- We need 360 caps a year to hide the ends of linear stages. Loose screws and wire ends lie about, and the outside is wiped with alcohol.
- Sizes are in mm from the base's underside, end face and centreline. The bed lies level with the underside; the base is 125 wide.
- End plate: 12 thick, ±53 wide, with ears to ±62.5 from 25 to 42.5 up. M4 threads at ±47.5 across, 12 up.
- Cover: 125 wide, top 58 up, reaching 11.5 out.
- Band clamps beside the cover: 25 to 58 up, out to ±66.6, with 2 mm outer corners.
- Clamp slots in the base's sides, 4.5 to 8.5 up, run out at its end.
- The moving saddle, 70 high, comes within 2 mm of the end face, so nothing may reach inward past it.
- Room: 64 mm outward.
- It comes off for damper changes.
- The motors run on up to 330 V, so the cap must be earthed; its screws do this, through the end plate.

This is a guard that carries no working load, but it has to fit closely round the clamps and cover. It is milled from 6061-T6 and anodised, which suits 360 a year and stands wiping with alcohol. Both countersinks are masked for anodising, since the layer insulates and the screws must earth the cap.

A pocket 12 mm deep takes the end plate, and the cap seats on the plate's outer face. Above 22 mm the cap is 140 mm wide. That leaves 3 mm walls and 0.4 mm beside the clamps; over the cover 0.5 mm is free. Below 22 mm it narrows to the base's 125 mm. The pocket's corners have a 2.6 mm radius, since 3.5 mm would leave the clamps' corners almost no clearance.

Up to 8.5 mm the pocket has no side walls, so the clamp slots run out beneath them. Two countersunk M4 screws sit in 15 mm recesses in the 12 mm front, and come out from outside when a damper is changed. The outer upright corners are rounded to 10 mm.

The part in CadQuery (millimetres):

```python
"""End cap."""

import cadquery as cq

TIGHT_R = 2.6
BASE_W = 125
SIDE = BASE_W / 2
SLOT_TOP = 8.5
COVER_TOP = 58
CAP_L, CAP_W, CAP_R = 24, 140, 10
CAP_FOOT_Z, CAP_STEP_Z, CAP_TOP = 1, 22, 62
CAP_SCREW_Y, CAP_SCREW_Z = 47.5, 12
CAP_RECESS_D, CAP_RECESS_DEPTH = 15, 3
CAP_WALL, CAP_PLAY = 3, 0.5
END_PLATE_T = 12
STRIP_Z = (25, 53)
CLEAR = {2.5: 2.7, 3: 3.4, 4: 4.5, 5: 5.5, 6: 6.6}
HEADS = {"ISO4762": {2.5: (4.5, 2.5, 2), 3: (5.5, 3, 2.5), 4: (7, 4, 3), 5: (8.5, 5, 4), 6: (10, 6, 5)},
         "ISO7380": {3: (5.7, 1.65, 2), 4: (7.6, 2.2, 2.5)},
         "ISO10642": {3: (6.72, 1.86, 2), 4: (8.96, 2.48, 2.5)}}
BOTH = (-1, 1)


def block(length, width, bottom, top):
    """A block from x = 0, centred on y, between two heights."""
    return cq.Workplane("XY", origin=(0, 0, bottom)).box(length, width, top - bottom, centered=(False, True, False))


room_y, room_z, room_top = CAP_W / 2 - CAP_WALL, STRIP_Z[0] - CAP_PLAY, COVER_TOP + CAP_PLAY
screws = [(s * CAP_SCREW_Y, CAP_SCREW_Z) for s in BOTH]

foot = block(CAP_L, 2 * SIDE, CAP_FOOT_Z, CAP_STEP_Z).edges("|Z and >X").fillet(CAP_R)
head = block(CAP_L, CAP_W, CAP_STEP_Z, CAP_TOP).edges("|Z and >X").fillet(CAP_R)

# Room for the end plate and the strip clamps; the clamp slots run out beneath its walls
room = (
    block(END_PLATE_T, 2 * room_y, room_z, room_top)
    .edges("|X")
    .fillet(TIGHT_R)
    .union(block(END_PLATE_T, 2 * (SIDE - CAP_WALL), 0, STRIP_Z[0]))
    .union(block(END_PLATE_T, CAP_W, 0, SLOT_TOP))
)

result = (
    foot.union(head)
    .cut(room)
    # Recessed countersunk screws
    .copyWorkplane(cq.Workplane("YZ", origin=(CAP_L, 0, 0)))
    .pushPoints(screws)
    .circle(CAP_RECESS_D / 2)
    .cutBlind(-CAP_RECESS_DEPTH)
    .copyWorkplane(cq.Workplane("YZ", origin=(CAP_L - CAP_RECESS_DEPTH, 0, 0)))
    .pushPoints(screws)
    .cskHole(CLEAR[4], HEADS["ISO10642"][4][0], 90, depth=END_PLATE_T)
)
```
